The front of a gantry beam is open, so that a carriage can run inside it. This part hides the carriage's belt and rails from view and touch.

Measure from the middle of the beam's front face: x across, y up, depth inward.

- The beam is 530 mm long between two posts.
- The carriage's front face runs at depth 4.
- Two ribs join it to a head outside. They pass at y 42 to 49, above and below the middle, over nearly the full length.
- The head's rear plate runs 3 mm in front of the beam.
- Fixing faces at depth 2, with M3 threads at x ±257, y ±24. The head stops short of these screws.
- It is removed to reach the belt.
- Workshop air, some glue.
- One per robot, 300 robots a year.

The ribs leave 84 mm of height, so the strip is 82 mm high and clears each by 1 mm. Its length of 529 mm leaves 0.5 mm at each post. At 2 mm thick it fills the depth in front of the fixing faces and lies flush with the beam.

It is a flat piece of 5052 with four 3.4 mm holes, laser cut.

Nothing can hold it between its ends, because the carriage runs behind it. The screws hold its ends flat on the fixing faces. Over the 514 mm between screws, a push of about 192 × 70,000 × 55 × 2 / 514³ = 11 N at the middle bends it through the 2 mm gap to the carriage. A 3 mm strip would take about 37 N but stand 1 mm nearer the head. I keep 2 mm, so the strip hides the drive and keeps out a casual touch, but is no guard against pressing.

The model, in CadQuery:

```python
"""Beam strip. x runs across and y up from the beam's middle; z points outward, from 28 mm behind the beam's front face, so depth is 28 - z."""

import cadquery as cq

SIDES = (-1, 1)
CLEAR = {3: 3.4, 4: 4.5, 5: 5.5, 6: 6.6, 8: 9}

STROKE = 400
SPAN = 530
X_CARRIAGE_L = 90
STOP_T = 12
STOP_H = 26
STOP_GAP = 6
X_STOPS = [s * ((STROKE + X_CARRIAGE_L + STOP_T) / 2 + STOP_GAP) for s in SIDES]
BEAM_STRIP_H = 82
BEAM_STRIP_T = 2
STRIP_SCREWS = [(x, s * 24) for x in X_STOPS for s in SIDES]

strip = (
    cq.Workplane("XY", origin=(0, 0, STOP_H))
    .rect(SPAN - 1, BEAM_STRIP_H)
    .extrude(BEAM_STRIP_T)
    .faces(">Z")
    .workplane(origin=(0, 0, 0))
    .pushPoints(STRIP_SCREWS)
    .hole(CLEAR[3])
)

result = strip
```
